A servo's last reduction is driven by this gear, which idles on a fixed 1.20 mm steel pin at about 330 rpm and carries 50 N mm for seconds at stall. Both neighbours turn on one axis 6.0 mm away, with 25° teeth: a driver of 10 teeth, module 0.25, 3.15 mm over the tips and 0.49 mm thick at the pitch circle, from 2.25 to 4.70 mm above the gearbox floor, and an output wheel of 23 teeth, module 0.4, 9.76 mm over the tips, 8.14 mm at the roots and 0.49 mm thick, from 4.85 to 9.05 mm. The gear below ends at 2.40 mm in a 1.9 mm hub, the roof is at 9.15 mm, and the walls stand 5.1 mm from the pin's axis, closing to 2.07 mm near the roof; greased, 1,000,000 a year.

At stall the small end pushes with 50/1.4 = 36 N before losses, the highest tooth force on this pin. The gear is therefore moulded in acetal, which yields at about 65 MPa and changes little in damp air, so 0.03 mm of backlash is enough.

A 38-tooth wheel, 9.85 mm over the tips and 2.2 mm thick, meets the driver. Above it the 7-tooth pinion runs the full height that is left, so 4.15 mm of tooth shares the load. Its teeth are 0.73 mm thick at the pitch circle, taking the room that the output wheel's thinner teeth leave. The rim between the 2.14 mm root circle and the 1.25 mm bore is about 0.45 mm, and the steel pin backs it.

The gear is 6.65 mm high and floats 0.05 mm at each end. It thrusts against the roof with a plain 1.9 mm hub. The gate's well under the wheel lies outside the hub of the gear below.

CAD program (build123d, mm):

```python
"""Third gear. Its underside is at z = 0, 2.45 mm above the gearbox floor; the pinion points up, to the roof."""

from math import acos, cos, degrees, pi, radians, sin, tan
from build123d import *

LEAD_IN = 0.15  # at the mouths of small bores
STAGE_3 = (0.25, 10, 38, 0.03, 0.45, 1.3, 0.7)
STAGE_4 = (0.4, 7, 23, 0.03, 0.3, 1.2, 0.7)
PRESSURE_ANGLE, TIP_GAP = 25, 0.05  # contact ratios over 1.2, and still over 1 with every play taken up
TOOTH_FOOT = 0.4  # modules, height of the round root
PLAY = 0.05
FLOAT = 0.05
PIN_D = 1.2
FIRST_FACE, SECOND_FACE, THIRD_FACE, OUTPUT_FACE, WHEEL_GAP = 0.7, 1.1, 2.2, 4.2, 0.2
NOSE_D, NOSE_H = 1.9, 0.1  # plain thrust hub on each compound gear's pinion
WELL_R, WELL_D, WELL_DEPTH = 2.3, 1.5, 0.2  # sinks the gate's stub under a wheel, outside its thrust face
FIRST_Z = 0.25
SECOND_Z = FIRST_Z + FIRST_FACE + WHEEL_GAP
THIRD_Z = SECOND_Z + SECOND_FACE + WHEEL_GAP
OUTPUT_Z = THIRD_Z + THIRD_FACE + WHEEL_GAP
THRUST_Z = OUTPUT_Z + OUTPUT_FACE + 2 * FLOAT
UP = (Align.CENTER, Align.CENTER, Align.MIN)


def polar(radius, angle):
    return radius * cos(radians(angle)), radius * sin(radians(angle))


def involute_gear(module, teeth, backlash, stoutness, addendum, mate_addendum, phase=0):
    """Outline of a spur gear with fully round roots; a tooth stands on +x, turned by phase pitches."""
    pitch_r, alpha = module * teeth / 2, radians(PRESSURE_ANGLE)
    base_r = pitch_r * cos(alpha)
    tip_r, root_r = pitch_r + module * addendum, pitch_r - module * mate_addendum - TIP_GAP
    foot_r = max(base_r, root_r + TOOTH_FOOT * module)
    thickness = module * (pi / 2 + stoutness) - backlash / 2

    def half(radius):
        roll = acos(min(1, base_r / radius))
        return degrees(thickness / 2 / pitch_r + tan(alpha) - alpha - tan(roll) + roll)

    radii = [foot_r + (tip_r - foot_r) * (k / 4) ** 1.5 for k in range(5)]
    step = 360 / teeth
    with BuildLine() as tooth:
        for side in (-1, 1):
            Spline([polar(r, side * half(r)) for r in radii])
        ThreePointArc(polar(tip_r, -half(tip_r)), (tip_r, 0), polar(tip_r, half(tip_r)))
        ThreePointArc(polar(foot_r, half(foot_r)), polar(root_r, step / 2), polar(foot_r, step - half(foot_r)))
    with BuildSketch() as sketch:
        make_face([edge.rotate(Axis.Z, (k + phase) * step) for k in range(teeth) for edge in tooth.edges()])
    return sketch.sketch


def wheel(stage):
    module, _, teeth, backlash, stoutness, pinion_addendum, wheel_addendum = stage
    return involute_gear(module, teeth, backlash, -stoutness, wheel_addendum, pinion_addendum)


def pinion(stage):
    """Phased to mesh with its wheel: even pinions turn a gap toward it."""
    module, teeth, _, backlash, stoutness, pinion_addendum, wheel_addendum = stage
    return involute_gear(module, teeth, backlash, stoutness, pinion_addendum, wheel_addendum, 0 if teeth % 2 else 0.5)


driven = STAGE_3
driving = STAGE_4
face = THIRD_FACE
height = THRUST_Z - FLOAT - THIRD_Z
axle = PIN_D

with BuildPart() as gear:
    extrude(wheel(driven), face)
    extrude(Plane.XY.offset(face) * pinion(driving), height - NOSE_H - face)
    Cylinder(NOSE_D / 2, height, align=UP)
    Hole((axle + PLAY) / 2)
    chamfer(gear.faces().sort_by(Axis.Z)[0].inner_wires().edges(), LEAD_IN)
    with Locations((WELL_R, 0)):
        Cylinder(WELL_D / 2, WELL_DEPTH, align=UP, mode=Mode.SUBTRACT)

result = gear.part
```
